- A small wheel that guides a tendon between the motors and the joints of a robot finger.
- Tendon: 0.7 mm plastic braid, up to 110 N, turned by up to 58 degrees. It wants a bend radius of at least 4 mm at its centre and must not climb out when the pull drops to 0.5 N.
- Runs on a 3 x 7 x 3 mm ball bearing with a static rating of 130 N.
- At the tightest place a 14 mm drum flange turns beside it, with its axis 12.3 mm from the wheel's.
- Two wheels share one dowel, their tendons 6.2 mm apart, with a third tendon between them. No wheel may be wider than 3.5 mm.
- Dry indoor use, 1,000 a year.

The drum flange leaves 12.3 - 7 = 5.3 mm of radius, so I make the wheel 10 mm across and keep 0.3 mm clear. The tendon's centre then runs at 4.5 mm, above the 4 mm it wants. The groove has a round bottom of 0.5 mm radius, a little wider than the braid, and the rim stands 0.5 mm beyond the tendon's centre to keep a slack one in.

The bearing sees 2 x 110 x sin 29 = 107 N, within its 130 N. The wheel is as wide as the bearing, 3 mm, which leaves 3.2 mm between two wheels for the third tendon.

Under the groove only 0.64 mm of metal is left. A press fit would strain that thin ring, so the bore is 7.02 mm and the bearing is bonded in, with a small chamfer to start it. At a thousand a year this is simple bar work: turned in 6061 aluminium, with groove and bore concentric and the faces square to them.

CAD program (build123d, mm):

```python
"""Idler."""

from collections import namedtuple
from functools import cache
from build123d import *

WIRE_D = 0.7
GROOVE_R, FLANGE = 0.5, 0.5  # every pulley's groove, and its rim beyond the wire's centre
IDLER_R = 4.5
IDLER_BEARING = (3, 7, 3)
Pulley = namedtuple("Pulley", "r width bore grooves wire")  # r: to the wire's centre; a bearing is bonded into its bore
IDLER = Pulley(IDLER_R, IDLER_BEARING[2], IDLER_BEARING[1] + 0.02, (0,), WIRE_D)
CUT = Mode.SUBTRACT
UP = (Align.CENTER, Align.CENTER, Align.MIN)


def rod(d, start, end, mode=Mode.ADD):
    way = Vector(end) - Vector(start)
    with Locations(Plane(start, z_dir=way).location):
        Cylinder(d / 2, way.length, align=UP, mode=mode)


def hole(d, start, end, lead=0.0):
    """A hole with a lead-in chamfer at its start."""
    rod(d, start, end, CUT)
    if lead:
        with Locations(Plane(start, z_dir=Vector(end) - Vector(start)).location):
            Cone(d / 2 + lead, d / 2, lead, align=UP, mode=CUT)


def outline(points, plane=Plane.XZ, discs=(), rounds=None):
    """A polygon, with discs (x, y, radius) added and corners {index: radius} rounded."""
    with BuildSketch(plane) as sketch:
        if points:
            Polygon(*points, align=None)
        for k, radius in (rounds or {}).items():
            fillet(sketch.vertices().sort_by_distance((*points[k], 0))[0], radius)
        for x, y, radius in discs:
            with Locations((x, y)):
                Circle(radius)
    return sketch.sketch


def groove_centre(size):
    return size.r - size.wire / 2 + GROOVE_R


def pulley(size):
    """A wheel about z = 0 with round-bottomed grooves."""
    with BuildPart() as wheel:
        Cylinder(size.r + FLANGE, size.width)
        for z in size.grooves:
            r = groove_centre(size)
            revolve(outline([(r, z - GROOVE_R), (r + 1, z - GROOVE_R), (r + 1, z + GROOVE_R), (r, z + GROOVE_R)], discs=[(r, z, GROOVE_R)]), Axis.Z, mode=CUT)
        hole(size.bore, (0, 0, size.width / 2), (0, 0, -size.width / 2), 0.2)
    return wheel.part


@cache
def make_idler():
    return pulley(IDLER)


result = make_idler()
```
